- Holds the bearings of a vertical steering spindle at the top of a machine's leg.
- Datum: the top face of the leg's cap, 8 mm thick, with a 60.3 mm hole and four M6 threads on an 80 mm circle. The leg is 100 mm square.
- Two sealed bearings, 25 × 52 × 15 mm, with a 56 mm spacer ring between their outer rings. The stack runs from 87 to 1 mm below the datum.
- Above it go a circlip and a lip seal, 52 mm outside and 7 mm high, whose top lies 8 mm above the datum. No water may stand on the seal.
- A 48 mm head on the spindle turns 5 mm below the lower bearing.
- Load: 1.5 kN peak sideways on the spindle, 160 mm above the middle of the upper bearing.
- Rain and mud; 6 a year.

Both bearings should share one true bore, so I turn the housing from S235 hollow bar and cut the seats of bearings and seal in a single pass at 51.98 mm. The load puts 1.5 × (160 + 71) / 71 = 4.9 kN on the upper bearing, which lies level with the cap, where the housing is held.

The body is 60 mm outside, to drop through the cap's hole with a 4 mm wall. A lip bored to 46 mm carries the lower outer ring. It is 4 mm thick and so clears the spindle's head by 1 mm. A groove for a 52 mm circlip closes the stack above.

The 94 mm flange, 6 mm thick, has four 6.6 mm holes and stays within the leg's outline. The rim ends flush with the seal, so rain runs off. The whole unit lifts out upward for service. Paint is kept off the bore.

The model, in OpenSCAD:

```openscad
// Spindle housing, upright; z = 0 is the seat of the lower bearing, 87 mm below the datum.

$fn = 96;
eps = 0.01;

CLEARANCE = 1600;  // from the ground to the underside of the machine's cross beams, with the legs at their shortest
BEAM_H = 100;
DECK_Z = CLEARANCE + BEAM_H;  // top of these beams, level with the underside of the leg's cap
CAP_T = 8;
SEAT_PRESS = 0.02;
SPINDLE_BEARING = [25, 52, 15];  // two sealed 6205 under a lip seal
SPINDLE_SPACING = 56;
SPINDLE_STACK = 2 * SPINDLE_BEARING[2] + SPINDLE_SPACING;
SPINDLE_SEAL_Z = SPINDLE_STACK + 2;  // on the circlip
SEAL_W = 7;
SPINDLE_SEAT_Z = 1621;
CARTRIDGE_D = 60;
CARTRIDGE_FLANGE_D = 94;
CARTRIDGE_FLANGE = 6;
CARTRIDGE_LIP = 4;
CARTRIDGE_MOUTH = 46;
CARTRIDGE_PCD = 80;
CLEAR_M6 = 6.6;
CLIP_GROOVE_D = 55;  // DIN 472, for a 52 mm bore
CLIP_GROOVE_W = 2.15;

CARTRIDGE_SEAT = DECK_Z + CAP_T - SPINDLE_SEAT_Z;
CARTRIDGE_TOP = SPINDLE_SEAL_Z + SEAL_W;  // flush with the seal, so that no water stands on it
CARTRIDGE = [
    [CARTRIDGE_MOUTH, -CARTRIDGE_LIP, 0.5],
    [CARTRIDGE_D, -CARTRIDGE_LIP, 1],
    [CARTRIDGE_D, CARTRIDGE_SEAT],
    [CARTRIDGE_FLANGE_D, CARTRIDGE_SEAT],
    [CARTRIDGE_FLANGE_D, CARTRIDGE_SEAT + CARTRIDGE_FLANGE, 1],
    [CARTRIDGE_D, CARTRIDGE_SEAT + CARTRIDGE_FLANGE],
    [CARTRIDGE_D, CARTRIDGE_TOP, 1],
    [SPINDLE_BEARING[1] - SEAT_PRESS, CARTRIDGE_TOP, 0.5],
    [SPINDLE_BEARING[1] - SEAT_PRESS, 0],
    [CARTRIDGE_MOUTH, 0]
];

// Point on the way from corner p to corner q, as radius and z.
function along(p, q, distance) =
    let (a = [p[0] / 2, p[1]], b = [q[0] / 2, q[1]])
    a + (b - a) * distance / norm(b - a);

// Corners (diameter, z) of a turned section; a third number breaks that corner at 45 degrees.
function chamfered(section) =
    let (n = len(section))
    [for (i = [0 : n - 1])
        let (p = section[i], before = section[(i + n - 1) % n], after = section[(i + 1) % n])
        each len(p) == 2
            ? [[p[0] / 2, p[1]]]
            : [along(p, before, p[2]), along(p, after, p[2])]];

module turned(section) {
    rotate_extrude()
        polygon(chamfered(section));
}

difference() {
    turned(CARTRIDGE);

    // circlip groove
    translate([0, 0, SPINDLE_STACK])
        cylinder(d = CLIP_GROOVE_D, h = CLIP_GROOVE_W);

    // flange screws
    for (a = [45 : 90 : 315])
        rotate([0, 0, a])
            translate([CARTRIDGE_PCD / 2, 0, CARTRIDGE_SEAT - eps])
                cylinder(d = CLEAR_M6, h = CARTRIDGE_FLANGE + 2 * eps);
}
```
